At the middle of a drone's tailplane one part must join the skins, the fin screws, the elevator hinge and the servo. 150 a year.

Datum: root leading edge on the chord plane; x to the left, y aft, z up.

- Chord 204, thickness 22 mm. Skins 0.9 mm; they end at y 157.
- Two M4 screws at y 39 and 139 clamp the tailplane to the fin, whose top is about 20 mm wide at the first and 15 mm at the second.
- 6 mm carbon spar at y 126.
- 5 mm elevator rod at y 164, turning. The elevators' inner ends are at x ±26; fill the trailing edge between them.
- Servo, 35 x 30 x 10, in an opening underneath, 54 x 52, centred at x 43, y 93. Its lugs are 38 apart, at x 47, y 74 and 112. A cover closes the opening, held by four 2.2 mm tapping screws spaced 46 x 44 about the same centre.
- 9 mm round cable plug at y 57, mouth down, 12 below the chord plane.
- Loads: 85 N down; or 35 N on one side, 190 mm out, which is 6.6 N·m.

Eight neighbours meet in a space 22 mm high. Made separately, their seats would each need a jig. Sintered PA12 places them all in one piece.

The one-sided load tries to roll the tailplane off the fin. Below each screw a flat pad, 19 mm wide at the front and 14 mm at the rear, spreads the stance. The screws then need 6.6 N·m / (9.5 + 7 mm) = 400 N each. Posts 8.4 mm in diameter carry this clamping force past the thin skins, at about 10 MPa.

The elevator rod turns in two nylon bearings, each 11 mm long with a 5.3 mm bore. They stop 0.3 mm short of the elevators. Thin cheeks and cross walls tie posts, spar and bearings together, and a frame with ledges holds the servo.

The trailing edge between the elevators is part of the piece, hollowed to a wall of 1.2 mm.

CAD program (CadQuery, mm):

```python
"""Stabiliser core. Here the root leading edge lies at y = 838, so y is 838 more than in the brief; x and z are the same."""

import math
import cadquery as cq

WING_WALL = 0.9
PRINT_WALL = 1.0
SEAM = 0.09  # each formed half ends this far short of its parting: the glue line
BOND = 0.15  # glue line between a skin and what is bonded into it
WING_INSIDE = WING_WALL + BOND
EDGE = 1.4
M4_CLEAR = 4.5
SMALL_PILOT = 1.7
STAB_TE = 1042
STAB = [(0, 838, 22), (30, 843, 21.6), (130, 874, 18.3), (346, 946, 10.5)]  # x, leading edge, thickness
STAB_X = STAB[-1][0]
STAB_SCREWS, STAB_POSTS = (877, 977), (10.9, 8.2)  # y; half heights of the posts that they clamp
STAB_POST_HOLE, STAB_WIRE_HOLE = 9, 12.5
STAB_PADS = (19, 14)  # the posts stand on pads as wide as the fin
STAB_SPAR_Y = 964
STAB_SPAR = (6, 4)
STAB_WIRE_Y = 895
STAB_CHEEK_X = 12
TAIL_PLUG_D = 9
TAIL_PLUG_Z = -12
TAIL_PLUG_FLANGE = (11.5, 2)
ELEVATOR_Y, ELEVATOR_X, ELEVATOR_R = 1002, 28, (5.9, 4.9)
TAIL_ROD = (5, 3)
NOSE_GAP, END_PLAY, BEARING_PLAY = 1.2, 0.3, 0.3
STAB_SKIN_END = ELEVATOR_Y - ELEVATOR_R[0] - NOSE_GAP
HORN_T = 2
LINK = 64
SERVO_MIDDLE = (19, 7)  # of the case, from the arm's face and the shaft
SERVO_LUG_PITCH = 38
SERVO_PLUG_X = 4
SERVO_OUTLET = 9
SERVO_BAY = (15, LINK + 7, 54, 52)  # the cover: middle along the hinge and ahead of it, sizes
SERVO_COVER_SCREWS = (46, 44)
FAR = 2000


def blend(rows, at):
    """The row at a station, on curves that pass through the given rows and never overshoot them."""
    rates = [[(v - u) / (b[0] - a[0]) for u, v in zip(a, b)] for a, b in zip(rows, rows[1:])]
    slopes = [rates[0], *([2 * p * q / (p + q) if p * q > 0 else 0 for p, q in zip(a, b)] for a, b in zip(rates, rates[1:])), rates[-1]]
    k = max(0, min(len(rows) - 2, sum(r[0] <= at for r in rows) - 1))
    h = rows[k + 1][0] - rows[k][0]
    t = (at - rows[k][0]) / h
    return [(1 + 2 * t) * (1 - t) ** 2 * a + t * (1 - t) ** 2 * h * p + t * t * (3 - 2 * t) * b + t * t * (t - 1) * h * q for a, b, p, q in zip(rows[k], rows[k + 1], slopes[k], slopes[k + 1])]


def stations(start, end, count):
    return [start + (end - start) * k / (count - 1) for k in range(count)]


def foil_height(s, thick):
    """Height of a four-digit NACA section at s * s of its chord; s is negative on the underside."""
    u = s * s
    half = 5 * thick * (0.2969 * abs(s) - 0.126 * u - 0.3516 * u**2 + 0.2843 * u**3 - 0.1036 * u**4)
    return math.copysign(half, s)


def foil(x, lead, trail, thick, inset=0.0):
    """A wing section across x, inset from its outside."""
    lead += inset
    chord = trail - lead
    last = math.sqrt(1 - max(inset, (inset + 0.25 - EDGE) * chord / thick) / chord)
    points = [cq.Vector(x, lead + chord * s * s, foil_height(s, thick) + EDGE * s * abs(s) - inset * math.tanh(5 * s)) for s in stations(last, -last, 25)]
    return cq.Wire.assembleEdges([cq.Edge.makeSpline(points, parameters=list(range(25))), cq.Edge.makeLine(points[-1], points[0])])


def slab(x=(-FAR, FAR), y=(-FAR, FAR), z=(-FAR, FAR)):
    return cq.Workplane(origin=(x[0], y[0], z[0])).box(x[1] - x[0], y[1] - y[0], z[1] - z[0], centered=False)


def rounded(x, y, length, width, radius, start, end):
    """A block with rounded corners, from start to end along z."""
    outline = cq.Sketch().rect(length, width).vertices().fillet(radius)
    return cq.Workplane(origin=(x, y, start)).placeSketch(outline).extrude(end - start)


def rod_along_x(y, radius, start, end):
    return cq.Workplane("YZ", origin=(start, y, 0)).circle(radius).extrude(end - start)


def stab_row(x):
    return blend([(-x0, *rest) for x0, *rest in STAB[:0:-1]] + STAB, x)


def stab_section(x, inset=0.0):
    _, lead, thick = stab_row(x)
    return foil(x, lead, STAB_TE, thick, inset)


def stabiliser(inset=0.0):
    sections = [stab_section(x, inset) for x in stations(-STAB_X - 10 - inset, STAB_X + 10 + inset, 19)]
    return cq.Workplane(obj=cq.Solid.makeLoft(sections))


SERVO_LUGS = [(SERVO_MIDDLE[0], LINK + SERVO_MIDDLE[1] + way * SERVO_LUG_PITCH / 2) for way in (-1, 1)]
SERVO_COVER_HOLES = [(SERVO_BAY[0] + i * SERVO_COVER_SCREWS[0] / 2, SERVO_BAY[1] + j * SERVO_COVER_SCREWS[1] / 2) for j in (-1, 1) for i in (-1, 1)]


def servo_window(grow, half_height):
    x, y, length, width = SERVO_BAY
    return rounded(x, y, length + 2 * grow, width + 2 * grow, 4 + grow, -half_height, half_height)


def servo_frame():
    """Walls round a servo, ledges for its lugs and posts for its cover; the skins cut it to height."""
    low = cq.Workplane(origin=(0, 0, -25))
    ledge_ends = [(SERVO_MIDDLE[0], SERVO_BAY[1] + way * (SERVO_BAY[3] / 2 - 2.5)) for way in (-1, 1)]
    return (
        servo_window(3, 25)
        .cut(servo_window(-2, 25))
        .union(low.pushPoints(SERVO_COVER_HOLES).circle(3.4).extrude(50))
        # the walls are thin below their glue flange
        .cut(servo_window(4, 4).cut(servo_window(-0.6, 4)))
        .union(low.pushPoints(SERVO_LUGS).rect(8, 7.4).extrude(24))
        .union(low.pushPoints(ledge_ends).rect(8, 3).extrude(24))
        .cut(cq.Workplane(origin=(0, 0, -30)).pushPoints(SERVO_LUGS + SERVO_COVER_HOLES).circle(SMALL_PILOT / 2).extrude(60))
        # the lead's way out; its plug passes
        .cut(cq.Workplane("XZ", origin=(SERVO_PLUG_X, SERVO_BAY[1] + SERVO_BAY[3] / 2 + 6, 0)).circle(SERVO_OUTLET / 2).extrude(12))
    )


inner = ELEVATOR_X - HORN_T - END_PLAY

# screw posts, elevator bearings and servo bay in one
core = servo_frame().rotate((0, 0, 0), (1, 0, 0), 180).translate((ELEVATOR_X, ELEVATOR_Y, 0))
for way in (-1, 1):
    core = core.union(slab(x=(way * STAB_CHEEK_X - 1, way * STAB_CHEEK_X + 1), y=(STAB[0][1] + 16, STAB_SPAR_Y), z=(-20, 20)))
    core = core.union(slab(x=(way * (inner - 6) - 4, way * (inner - 6) + 4), y=(STAB_SPAR_Y - 6, ELEVATOR_Y + 7), z=(-20, 20)))
for y in (STAB_SCREWS[0], STAB_SPAR_Y, STAB_SCREWS[1]):
    half = 13 if y < STAB_WIRE_Y else inner - 6
    core = core.union(slab(x=(-half, half), y=(y - 4.5, y + 4.5), z=(-20, 20)))
core = core.union(slab(x=(-13, 13), y=(STAB_WIRE_Y - 7.5, STAB_WIRE_Y + 7.5), z=(-20, -5.5)))
core = core.intersect(stabiliser(WING_INSIDE))
core = core.cut(cq.Workplane(origin=(0, STAB_WIRE_Y, -20)).circle(TAIL_PLUG_D / 2 + 0.1).extrude(40))
# the plug's shoulder
core = core.cut(cq.Workplane(origin=(0, STAB_WIRE_Y, TAIL_PLUG_Z + TAIL_PLUG_FLANGE[1])).circle(STAB_WIRE_HOLE / 2).extrude(-5))

# the fixed trailing edge between the elevators
trailing_edge = stabiliser().intersect(slab(x=(1.2 - inner, inner - 1.2), y=(STAB_SKIN_END + SEAM, FAR)))
hollow = stabiliser(PRINT_WALL + 0.2).intersect(slab(x=(11 - inner, inner - 11), y=(0, STAB_TE - 8)))
core = core.union(trailing_edge.cut(hollow))

for y, height, pad in zip(STAB_SCREWS, STAB_POSTS, STAB_PADS):
    core = (
        core.union(rounded(0, y, pad, STAB_POST_HOLE - 0.6, 2, -height, 0))
        .union(cq.Workplane(origin=(0, y, 0)).circle(4.2).extrude(height))
        .cut(cq.Workplane(origin=(0, y, -20)).circle(M4_CLEAR / 2).extrude(40))
    )
for way in (-1, 1):
    core = core.union(rod_along_x(ELEVATOR_Y, 4, way * (inner - 2) - 2, way * (inner - 2) + 2))
core = core.cut(rod_along_x(ELEVATOR_Y, (TAIL_ROD[0] + BEARING_PLAY) / 2, -ELEVATOR_X, ELEVATOR_X))
core = core.cut(rod_along_x(STAB_SPAR_Y, STAB_SPAR[0] / 2 + 0.1, -100, 100))
core = core.cut(rod_along_x(STAB_WIRE_Y, 6, -20, 20))

result = core
```
